- The operator sets three vibrating bowls from this lid. Each bowl has a knob and an on-off toggle, and one lamp shows that the machine is live.
- It closes a console of 168 x 80 mm with 8 mm walls. Six M3 threads lie in the wall tops, 79 mm left and right of the middle and at the middle, all 36 mm to front and rear.
- Knobs: 30 mm across, on potentiometers 16 mm across, with M7 necks 7 mm long and nuts 2 mm thick.
- Toggles: M6 necks, with a label plate 14 x 26 mm under the nut.
- Lamp: M12 neck, bezel 15 mm, nut 15 mm across flats inside.
- Fingers need 10 mm between knobs.
- Yearly need: 6.

The short potentiometer necks limit the thickness. At 2.28 mm, lid and nut use 4.3 of the 7 mm, and the sheet is still stiff over the 152 x 64 mm opening. It is 5052 aluminium, laser cut to the console's outline, so every hole comes in one pass.

Three knobs in one row, 41 mm apart, leave 11 mm for fingers. The toggles sit 24 mm lower. Directly below the knobs, their label plates would be covered by 4 mm, so each sits 20 mm to the left of its own knob. The pairs repeat at the same pitch, but that doesn't show which toggle belongs to which knob: the middle and right toggles lie 20 mm to the left of their own knob and 21 mm to the right of another bowl's. Without a mark to tell them apart, the wrong bowl may be switched. So a line runs from each label plate, 11 mm to the rear and then 5 mm to the right, up to the toggle's own knob. It passes the other bowl's knob at 5.5 mm, and goes on for 2 mm under plate and knob, so that no gap shows. It is engraved 1 mm wide and 0.3 mm deep after the laser cutting, and filled with black paint, as a bare groove in aluminium is hard to see.

That shift frees the right front corner for the lamp, 64 mm from the middle. Its bezel clears the last knob by 6 mm, and its nut clears the wall inside by about 3 mm.

The part in build123d (millimetres):

```python
"""Console lid."""

from build123d import *

STOUT = 2.28
CLEAR = {3: 3.4, 4: 4.5, 5: 5.5, 6: 6.6, 8: 9, 10: 11}  # ISO 273
CONSOLE_L = 168
CONSOLE_W = 80
CONSOLE_SCREWS = [(x, y) for x in (-79, 0, 79) for y in (-36, 36)]
POT_AT, RUN_SWITCH_AT, LAMP_AT = [(x, 10) for x in (-36, 5, 46)], [(x, -14) for x in (-56, -15, 26)], (64, -12)
KNOB_D, SWITCH_PLATE_L = 30, 26
LINE_W, LINE_DEPTH, LINE_LAP = 1, 0.3, 2  # engraved and filled with black paint; the lap lies under label plate and knob
FOOT = (Align.CENTER, Align.CENTER, Align.MIN)
DOWN = (0, 0, -1)


def facing(point, way):
    """A place whose z axis points that way."""
    return Plane(Vector(point), z_dir=Vector(way)).location


def level(spots, z):
    return [(x, y, z) for x, y, *_ in spots]


def drill(d, depth, mouths, way=DOWN):
    with Locations(*[facing(mouth, way) for mouth in mouths]):
        Cylinder(d / 2, depth, align=FOOT, mode=Mode.SUBTRACT)


def slab(x, y, z, mode=Mode.ADD):
    """A box between two limits along each axis."""
    with Locations((sum(x) / 2, sum(y) / 2, sum(z) / 2)):
        Box(*(abs(b - a) for a, b in (x, y, z)), mode=mode)


def flat_plate(length, width, thickness, corner, *holes):
    with BuildPart() as plate:
        with BuildSketch():
            RectangleRounded(length, width, corner)
        extrude(amount=thickness)
        for d, spots in holes:
            drill(d, thickness, level(spots, thickness))
    return plate.part


plain = flat_plate(CONSOLE_L, CONSOLE_W, STOUT, 3, (CLEAR[3], CONSOLE_SCREWS), (7.3, POT_AT), (6.3, RUN_SWITCH_AT), (12.3, [LAMP_AT]))
with BuildPart() as lid:
    add(plain)
    # A line joins each toggle to its own knob: to the rear, then to the right
    for (x, y), (knob_x, knob_y) in zip(RUN_SWITCH_AT, POT_AT):
        groove = (STOUT - LINE_DEPTH, STOUT)
        slab((x - LINE_W / 2, x + LINE_W / 2), (y + SWITCH_PLATE_L / 2 - LINE_LAP, knob_y + LINE_W / 2), groove, Mode.SUBTRACT)
        slab((x, knob_x - KNOB_D / 2 + LINE_LAP), (knob_y - LINE_W / 2, knob_y + LINE_W / 2), groove, Mode.SUBTRACT)

result = lid.part
```
